Overload protection in a breaker pole comes from a strip that bends as it warms and pushes a trip bar through an adjusting screw. The strip is held flat on a heated conductor 14 mm wide by two 3 mm rivets; from the lower rivet, the second is 7.5 mm up and the screw 44 mm up, in an M3 clinch nut that needs a 4.2 mm hole. When the strip is 98 K warmer than at rest, the screw must have moved about 1.8 mm and be pressing with 7.5 N; 6,000 strips are needed a year.

Only the length above the upper rivet bends freely: 44 − 7.5 = 36.5 mm. I choose a strongly bending bimetal, 21 millionths a kelvin, and 1.2 mm thick. It moves 21e-6 x 36.5² / 1.2 = 0.023 mm a kelvin at the screw, or 2.28 mm at 98 K. Pressing with 7.5 N bends it back by about 0.45 mm, which leaves the 1.8 mm asked for.

A 1.5 mm strip would be stiffer but move only 1.83 mm, and about 1.6 under load, so it would trip late.

The width is the conductor's own, 14 mm, for the most contact with the heat. The strip is 55 mm long, with 5 mm beyond the lower rivet and 6 mm beyond the screw. It is blanked in one stroke with its two 3.1 mm rivet holes and the 4.2 mm hole for the nut, its length along the grain of the stock, and its corners are rounded by 1 mm.

The strip's outline is the same from both faces, and the trip bar lies on the side away from the conductor, so a strip riveted on the wrong way round would bend toward the conductor and never trip. I therefore choose stock marked all along its high-expansion side, so that every blank shows which face that is. The marked side lies on the conductor, and the nut's body sits on the other.

The model, in OpenSCAD:

```openscad
// Bimetal. Y runs up the strip from its lower end, 5 below the lower rivet.
// The top face is the marked, high-expansion side and lies on the conductor; the nut's body sits on the face at z = 0.
// PARTING (the trip bar's axis), BIMETAL_LOW and BIMETAL_RIVETS count from the breaker's back, ADJUSTER from PARTING.

$fn = 96;

SMALL_RIVET_HOLE = 3.1;
PARTING = 62;
HEATER_W = 14;
ADJUSTER = 14;
ADJUSTER_HOLE = 4.2;
BIMETAL = [HEATER_W, 55, 1.2];  // 21 millionths a kelvin
BIMETAL_LOW = 27;
BIMETAL_RIVETS = [32, 39.5];
CORNER_R = 1;

module spots(places, d) {
    for (p = places)
        translate(p) circle(d = d);
}

linear_extrude(BIMETAL[2])
    difference() {
        translate([-BIMETAL[0] / 2, 0])
            offset(r = CORNER_R) offset(delta = -CORNER_R)
                square([BIMETAL[0], BIMETAL[1]]);
        spots([for (z = BIMETAL_RIVETS) [0, z - BIMETAL_LOW]], SMALL_RIVET_HOLE);
        spots([[0, PARTING + ADJUSTER - BIMETAL_LOW]], ADJUSTER_HOLE);
    }
```
